A dry box with motors and electronics works 5 m deep in chlorinated pool water, and this part seals the joint between the box's flat flange and its screwed lid. The lid has a groove 4 mm wide and 2.2 mm deep, whose centreline is a rectangle of 70 × 247 mm about the box's centre, with 6.5 mm corner radii; flange and lid close face to face. The maker may open the lid for repair, and 30,000 seals are needed a year.

The faces meet, so the groove alone sets the squeeze. A section 2.8 mm high in a 2.2 mm groove is pressed by 0.6 mm, or 21%, whatever the screws' torque. Rubber hardly changes in volume, so it needs room to spread: at 2.6 mm wide with 1.1 mm rounded edges, the section fills about 6.2 of the groove's 8.8 mm².

EPDM stands up to chlorinated water and keeps its spring for reuse. The ring is pressed and cured in one endless piece to the groove's own outline. A cord cut to length would leave a joint to leak, and a round ring would pull out of the corners while the lid is fitted. The rounded edges help it into the groove, and either face can go down first.

The model, in CadQuery:

```python
"""Box gasket. Drawn as moulded; the flange squeezes it by a fifth."""

import cadquery as cq

BOX_X = 31.5
BOX_Y = 120
GASKET_AT = 3.5
GASKET_W = 2.6
GASKET_H = 2.8


def gasket_ring(width, z0, z1):
    outer, inner = (
        cq.Workplane("XY", origin=(0, 0, z0))
        .rect(2 * (BOX_X + grow), 2 * (BOX_Y + grow))
        .extrude(z1 - z0)
        .edges("|Z")
        .fillet(3 + grow)
        for grow in (GASKET_AT + width / 2, GASKET_AT - width / 2)
    )
    return outer.cut(inner)


gasket = gasket_ring(GASKET_W, 0, GASKET_H).edges("not |Z").fillet(1.1)

result = gasket
```
